On the outside of a gait trainer's ankle joint a torsion spring turns round the end of the axle. It needs a cover that also keeps it from working its way off.

Distances are from the outer face of the foot's fork, along the axle.

- The axle is 14 mm in diameter, ends at 14.5 mm and has an M4 thread 11 mm deep in its end. It belongs to the shank; the fork swings 35° against it.
- The part is held by the axle only and must not rub on the fork.
- Spring: 21 mm outside diameter, up to 13.5 mm high.
- Two 5 mm pins hold its ends, 15 mm from the axis and 13.5 mm high. One moves with the fork.
- The fork's top is rounded to a 22 mm radius round the axle.
- Nothing may catch trousers or the other leg. Only knocks as load.
- 200 a year.

What is needed is a round cup over the axle's end, so I turn it from 6061-T6 bar and anodise it.

Its roof sits on the axle's end face, 14.5 mm out. With 14 mm of inner depth the rim then stops 0.5 mm short of the fork, which can swing without rubbing. The pins end 1 mm below the roof, and so does the spring, which therefore cannot leave the axle.

The pins reach 15 + 2.5 = 17.5 mm from the axis. An inner radius of 19 mm gives the moving one 1.5 mm of room. The outer radius is 22 mm, the same as the fork's rounding, so over the top the two run into each other without a ledge.

The roof is 3 mm thick and countersunk for one M4 screw, whose head lies flush. From 7 mm up, the outside slopes in to 19 mm radius, so cloth slides over it. That thins the wall to about 0.9 mm where it meets the roof. It is enough for a cover that carries only knocks, but it is the place that would dent first.

The model, in FreeCAD:

```python
"""Ankle cap. Z points outward along the axle; z = 0 is the rim, 0.5 mm out from the fork's outer face."""

import FreeCAD as App
import Part
from FreeCAD import Vector

ANKLE_R = 22


def turned(*profile):
    """Revolves corners (radius, z) about Z."""
    points = [Vector(r, 0, z) for r, z in profile]
    face = Part.Face(Part.makePolygon(points + points[:1]))
    return face.revolve(Vector(0, 0, 0), Vector(0, 0, 1), 360)


CAP_H = 17

result = turned((19, 0), (ANKLE_R, 0), (ANKLE_R, 7), (19, CAP_H), (4.48, CAP_H), (2.25, CAP_H - 2.23), (2.25, CAP_H - 3), (19, CAP_H - 3))
Part.show(result)
```
